This is the right front quarter of a wind tunnel model's fuselage skin, from y = 0 to 540 mm. One is needed. It only shapes the air: about 160 N at 40 m/s.

Datum: y aft, z up from the balance axis, x outward from the centreline, where the left shell meets it. Sections are ovals. Half width, belly and crown: y 13: 101, −152, 39; y 172: 134, −159, 120; y 372: 159, −159, 152; y 593: 168, −156, 150.

It seats on three flat lands, each with two M5 threads 28 mm apart in height: nose lug (y 12, x 87, z −58), frames (y 255, x 139, z −10) and (y 524, x 159, z −3). A 6 mm dowel stands 4.5 mm out of each frame. Lands are 44 mm high, and 24 (lug) or 12 mm long.

The wing root's underside follows y/z 243/135, 253/118, 340/118, 485.2/129, with corner radii 30, 11, 200, 11, and its rear end stands upright at y = 485.2; leave a 0.2 mm seam.

The load is small: 160 N over six M5 screws is 27 N each. Shape and repeatable seating decide the piece. One shell doesn't pay for a mould, so I mill it from 6061-T6 inside and out on five axes, after roughing and relieving.

From y = 172 aft, the wall is 4 to 5 mm at belly and crown and 9 to 11 mm at the widest part. The extra metal at the sides holds the flush screw heads and the blind dowel holes. Those are 5 mm deep and would break through a 4 mm wall.

Pockets cut the inner face flat at the three lands, with room round each frame and lug. The dowel hole at y = 524 has 0.05 mm of play and locates the shell. The one at y = 255 has 0.4 mm, so the two don't fight.

The top edge follows the wing's root line, 0.2 mm lower. That alone would leave no seam where the line stands upright, at y = 485.2: shell and wing would touch there. So the notch's rear edge stands 0.2 mm further aft, at y = 485.4.

CAD program (CadQuery, mm):

```python
"""Right front shell. Here x points to the aircraft's left, so the shell lies at negative x."""

import math
import cadquery as cq

CLEARANCE = {3: 3.4, 4: 4.5, 5: 5.5, 6: 6.6, 8: 9, 10: 11, 16: 17.5}  # ISO 273, medium
COUNTERSINK = {3: 8, 4: 10, 5: 12, 6: 16}
FLAT_HEAD = 2.24  # ISO 10642: head diameter over thread size
SKIN = [(-124, 0, -100, -100), (-89, 59, -132, -38), (13, 101, -152, 39), (172, 134, -159, 120), (372, 159, -159, 152), (593, 168, -156, 150),
        (815, 155, -151, 146), (1010, 129, -132, 140), (1150, 93, -100, 120), (1243, 47, -66, 50), (1272, 0, -20, -20)]
ROOM = [(-112, 0, -97, -97), (-80, 48, -127, -41), (18, 83, -148, 36), (172, 123, -155, 115), (372, 150, -155, 148), (593, 158, -152, 146),
        (815, 150, -147, 142), (1005, 121, -128, 136), (1140, 75, -98, 117), (1228, 38, -64, 54), (1260, 0, -17, -17)]
NOSE_JOINT, MIDDLE_JOINT = 0, 540
LUG_LENGTH = 24
LUG_HEIGHT = 44
LUGS = [(NOSE_JOINT + LUG_LENGTH / 2, 87, -58)]  # y, x of the land, z
FRAMES = [(255, 139, -10), (MIDDLE_JOINT - 16, 159, -3)]  # y, x of the land, z
FRAME_THICK = 12
LAND_HEIGHT = 44
SHELL_SCREW_PITCH = 28
SHELL_DOWEL_PLAY = (0.4, 0.05)  # the middle frames locate the shells
ROOF, ROOT_SEAM = 118, 0.2  # the lowest line of the seams between wings and shells, and their width; they are waxed for a run
FRONT_SEAM = ((243, 135, 30), (253, ROOF, 11), (340, ROOF, 200), (485.2, 129, 11))  # where the wing's fairing meets the fuselage, seen from the side: y, z and radius of each corner


def fuselage_lines(rows):
    """Plan, belly and crown lines, each round at nose and tail."""
    lines = [[cq.Vector(0, row[0], row[k]) for row in rows] for k in (1, 2, 3)]
    return [
        cq.Edge.makeSpline(p, [cq.Vector(0, 0, (b - a).z) for a, b in (p[:2], p[-2:])], parameters=list(range(len(p))), scale=False)
        for p in lines
    ]


def station(lines, y):
    """Half width, belly and crown at y."""
    low, high = 0.0, float(len(SKIN) - 1)  # the three lines share their y at each parameter
    for _ in range(50):
        middle = (low + high) / 2
        if lines[0].positionAt(middle, mode="parameter").y < y:
            low = middle
        else:
            high = middle
    return [line.positionAt(low, mode="parameter").z for line in lines]


SKIN_LINES = fuselage_lines(SKIN)


def skin_x(y, z):
    half, belly, crown = station(SKIN_LINES, y)
    return half * math.sqrt(1 - ((2 * z - belly - crown) / (crown - belly)) ** 2)


def half_oval(y, half, belly, crown):
    middle, high = (crown + belly) / 2, (crown - belly) / 2
    points = [cq.Vector(half * math.sin(k * math.pi / 12), y, middle + high * math.cos(k * math.pi / 12)) for k in range(13)]
    tangents = [cq.Vector(way * half * math.pi / 12, 0, 0) for way in (1, -1)]
    oval = cq.Edge.makeSpline(points, tangents, parameters=list(range(13)), scale=False)
    return cq.Wire.assembleEdges([oval, cq.Edge.makeLine(oval.endPoint(), oval.startPoint())])


def half_body(rows):
    """The left half, lofted through oval sections that close up toward the ends."""
    lines = fuselage_lines(rows)
    front, length = rows[0][0], rows[-1][0] - rows[0][0]
    stations = [front + length * (1 - math.cos(math.pi * (k + 0.25) / 32.5)) / 2 for k in range(33)]
    return cq.Workplane(obj=cq.Solid.makeLoft([half_oval(y, *station(lines, y)) for y in stations]))


def root_notch(seam, aft=0):
    """The side view of the notch in which a wing lies, with its rear edge so far aft of the line to which the wing's root is cut."""
    corners = [corner[:2] for corner in seam]
    corners[-1] = (corners[-1][0] + aft, corners[-1][1])
    start = (corners[0][0], 200)
    notch = cq.Sketch().polygon([start, *corners, (corners[-1][0], 200), start])
    for (y, z), (_, _, radius) in zip(corners, seam):
        notch = notch.vertices(cq.selectors.NearestToPointSelector((y, z, 0))).fillet(radius).reset()
    return notch


def shell_between(front, rear):
    """The left wall of the fuselage between two stations, with the notch for the wing."""
    notch = (
        cq.Workplane("YZ", origin=(0, 0, -ROOT_SEAM))  # a move down opens no seam at the upright rear edge
        .placeSketch(root_notch(FRONT_SEAM, ROOT_SEAM))
        .extrude(150, both=True)
    )
    return (
        half_body(SKIN)
        .cut(half_body(ROOM))
        .intersect(cq.Workplane(origin=(0, (front + rear) / 2, 0)).box(400, rear - front, 400))
        .cut(notch)
    )


def shell_screws(lands):
    """Flush screws through a centre shell, two at each land, with their heads just under the skin."""
    spots = [(y, z + way * SHELL_SCREW_PITCH / 2) for y, _, z in lands for way in (-1, 1)]
    return [(math.floor(min(skin_x(y + dy, z + dz) for dy in (-4, 4) for dz in (-4, 4)) * 2) / 2, y, z) for y, z in spots]


def countersink(size, through, above, spot_face):
    """For a flush screw along x whose head ends at the origin, with a spot face above it."""
    mouth, radius = COUNTERSINK[size] / 2, CLEARANCE[size] / 2
    rise = mouth - FLAT_HEAD * size / 2
    return (
        cq.Workplane("XY")
        .polyline([
            (-through, 0),
            (-through, radius),
            (rise - mouth + radius, radius),
            (rise, mouth),
            (rise, spot_face / 2),
            (rise + above, spot_face / 2),
            (rise + above, 0),
        ])
        .close()
        .revolve(360, (0, 0, 0), (1, 0, 0))
    )


# A quarter of the fuselage, which is screwed and dowelled to two frames.
shell = shell_between(NOSE_JOINT, MIDDLE_JOINT)
for lands, length, height in ((FRAMES, FRAME_THICK + 8, LAND_HEIGHT + 14), (LUGS, LUG_LENGTH + 14, LUG_HEIGHT + 14)):
    for y, x, z in lands:
        shell = shell.cut(cq.Workplane("YZ", origin=(0, y, z)).rect(length, height).extrude(x).edges("|X").fillet(6))

screw = countersink(5, 20, 10, 12.5)
for place in shell_screws(FRAMES + LUGS):
    shell = shell.cut(screw.translate(place))

for (y, x, z), play in zip(FRAMES, SHELL_DOWEL_PLAY):
    shell = shell.cut(cq.Workplane("YZ", origin=(x, y, z)).circle((6 + play) / 2).extrude(5))

result = shell.mirror("YZ")
```
